Under the sliding quill of a tugger AGV's drive unit, one part must do three jobs around the swivel axis. It carries a coil spring, 95 mm outside and 82 mm inside, that a 79 mm sleeve centres from above and that presses down with up to 680 N. It holds an angle sensor by its 10 mm threaded neck, 63 mm behind the axis; the sensor's body is 22 mm across. It also stops the swivel at ±90°, by meeting a 15 mm round buffer that travels on a 63 mm radius, starts straight ahead and hits with 830 N. The quill is 65 mm across, with four M5 threads on a 56 mm circle, at 45° to straight ahead. It holds a 47 mm bearing flush with its end, and a 35 mm shaft turns inside. Up to 5 mm of height is free; 200 a year.

One flat profile can do all three jobs: 4.76 mm S235, laser cut, tumbled and zinc plated. In front it is a 100 mm disc, wide enough for the spring and 5.5 mm inside the buffer's path. Behind, it widens to a 78 mm radius, which carries the sensor.

The straight edges between the two shapes lie 7.5 mm behind the axis, exactly the buffer's radius. The buffer's centre is therefore at 90° when it touches, on either side. The 42 mm centre hole clears the shaft and still covers the bearing's outer ring, so the plate also keeps the bearing in.

The spring pushes the plate off the quill, against the heads of its four screws. With 680 N acting 16.3 mm outside their circle, the bending stress is about 19 MPa.

The model, in build123d:

```python
"""Spring seat."""

import math
from build123d import *

T_FRAME = 4.76
CLEAR = {3: 3.4, 4: 4.5, 5: 5.5, 6: 6.6, 8: 9}  # clearance holes, ISO 273
QUILL_PCD = 56
SEAT_D = 100
SEAT_HOLE = 42
MODULE = 1
RING_TEETH = 78
PINION_TEETH = 48
POT_Y = MODULE * (RING_TEETH + PINION_TEETH) / 2
BUFFER_D = 15
CUT = Mode.SUBTRACT


def ring(pcd, count, start=0, x=0, y=0):
    turns = [math.radians(start + 360 * k / count) for k in range(count)]
    return [(x + pcd / 2 * math.cos(a), y + pcd / 2 * math.sin(a)) for a in turns]


def circles(centres, d):
    """Holes in the open sketch."""
    with Locations(*centres):
        Circle(d / 2, mode=CUT)


QUILL_SCREWS = ring(QUILL_PCD, 4, 45)

with BuildPart() as part:
    with BuildSketch():
        Circle(POT_Y + 15)
        with Locations((0, BUFFER_D / 2)):
            Rectangle(4 * POT_Y, 2 * POT_Y, align=(Align.CENTER, Align.MAX), mode=CUT)
        Circle(SEAT_D / 2)
        circles([(0, 0)], SEAT_HOLE)
        circles(QUILL_SCREWS, CLEAR[5])
        circles([(0, POT_Y)], 10.2)
    extrude(amount=T_FRAME)

result = part.part
```
